A small geared motor swings this arm to and fro, and the arm drives a slide that sweeps test strips. Datum: the shaft's axis at the gear wheel's front face; distances run forward.

- The shaft is 5.97 mm, with a flat 2.2 mm from its axis; a retaining ring sits at 18.4 mm
- The wheel has a 4 mm drive pin 15 mm from the axis, opposite the flat, standing out 10.5 mm
- The slide has an upright slot 4.25 mm wide, from 15.8 to 23.3 mm; it must travel 73 mm for a swing of 142°
- The slide's underside passes 6.5 mm above the shaft's axis
- Peak torque is 0.9 N m
- Two swings per strip, 500,000 strips
- Splashes are possible; 3,000 a year

Stroke and swing fix the radius: 36.4 / sin 71° = 38.5 mm. At its end the arm has a 3.96 mm hole, 10 mm deep, for a pressed 4 mm steel pin that runs in the slot.

The crank is moulded in glass-filled nylon. The shaft's flat is 4 mm wide, so it would press on the plastic at most 2 mm off centre, and the peak torque would make that 450 N or more. The wheel's pin, at 15 mm, needs only 60 N, so a boss with a 4.05 mm hole takes the drive there. The flatted bore just holds the crank on the shaft and in line.

The arm's plate is 2.8 mm thick and ends 1 mm behind the slide. Beyond the drive boss, 23 N across its end bends it to about 7 MPa. Near the ends of the swing the upright slot also loads it lengthwise, with 23.4 x tan 71° = 68 N, and a rib behind the plate stiffens it against the overhanging pin. In front of the plate the hub is only 11 mm across, so the slide passes over it.

CAD program (CadQuery, mm):

```python
"""Pusher crank."""

import math
import cadquery as cq

DRAFT = 1
PIN_DRAFT = 0.8
SHAFT_D = 5.97
SHAFT_FLAT = 2.2
HUB_BORE, HUB_FLAT = SHAFT_D - 0.05, SHAFT_FLAT - 0.02  # the crank is pressed on
DOWEL, DRIVE_R, DRIVE_SEAT = (4, 16), 15, 5.5  # ISO 2338; one in the wheel takes the torque straight to the crank
DOWEL_PRESS, DOWEL_SLIP = DOWEL[0] - 0.04, DOWEL[0] + 0.05
WHEEL_BACK = 161.3
WHEEL_HUB = 7.5
WHEEL_FRONT = WHEEL_BACK - WHEEL_HUB
CRANK_FRONT = 135.5
CRANK_L = WHEEL_FRONT - CRANK_FRONT
SLOTTED_Y = 138
LEAD_IN = 0.4
CRANK_R = 38.5


def polar(radius, angle, centre=(0, 0)):
    return centre[0] + radius * math.cos(math.radians(angle)), centre[1] + radius * math.sin(math.radians(angle))


def keyed_bore(length, seat, d=HUB_BORE, flat=HUB_FLAT):
    """Straight over its seat, and opening from there toward both ends."""
    slope = math.tan(math.radians(PIN_DRAFT))
    low, high = seat[0] * slope, (length - seat[1]) * slope
    r = d / 2
    bore = (
        cq.Workplane("XZ")
        .polyline([(0, 0), (r + low, 0), (r, seat[0]), (r, seat[1]), (r + high, length), (0, length)])
        .close()
        .revolve(360, (0, 0, 0), (0, 1, 0))
    )
    keyed = (
        cq.Workplane("XZ")
        .polyline([(-flat - low, 0), (d, 0), (d, length), (-flat - high, length), (-flat, seat[1]), (-flat, seat[0])])
        .close()
        .extrude(d, both=True)
    )
    return bore.intersect(keyed)


CRANK_PLATE, PIN_SEAT = WHEEL_FRONT - SLOTTED_Y - 1, 10

tip, drive = (CRANK_R, 0), (DRIVE_R, 0)

arm = (
    cq.Workplane("XY", origin=(0, 0, CRANK_PLATE))
    .circle(7)
    .extrude(-2.8)
    .pushPoints([tip])
    .circle(5)
    .extrude(-2.8)
    .polyline([polar(7, 88), polar(7, -88), polar(5, -88, tip), polar(5, 88, tip)])
    .close()
    .extrude(-2.8)
)

crank = (
    arm
    .pushPoints([(0, 0)])
    .circle(11 / 2)
    .extrude(CRANK_L - CRANK_PLATE, taper=DRAFT)
    .pushPoints([(0, 0)])
    .circle(11.4 / 2)
    .extrude(-CRANK_PLATE, taper=PIN_DRAFT)
    .pushPoints([tip])
    .circle(8.4 / 2)
    .extrude(-(PIN_SEAT + 2.3), taper=DRAFT)
    .pushPoints([(CRANK_R / 2, 0)])
    .rect(CRANK_R, 2.2)
    .extrude(-9, taper=DRAFT)
    .pushPoints([tip])
    .circle(DOWEL_PRESS / 2)
    .cutBlind(-PIN_SEAT)
    .pushPoints([tip])
    .circle((DOWEL[0] + LEAD_IN) / 2)
    .cutBlind(-1.5, taper=10)  # lead-in for the pin
    .pushPoints([drive])
    .circle(8.8 / 2)
    .extrude(-CRANK_PLATE, taper=PIN_DRAFT)
    .pushPoints([drive])
    .circle(DOWEL_SLIP / 2)
    .cutBlind(-CRANK_PLATE)
    .pushPoints([drive])
    .circle((DOWEL[0] + 0.6) / 2)
    .cutBlind(-(CRANK_PLATE - DRIVE_SEAT), taper=PIN_DRAFT)
    .faces("<Z")
    .edges(cq.selectors.RadiusNthSelector(0))
    .chamfer(LEAD_IN)
    .cut(keyed_bore(CRANK_L, (CRANK_PLATE - 6, CRANK_PLATE)))
)

result = crank
```
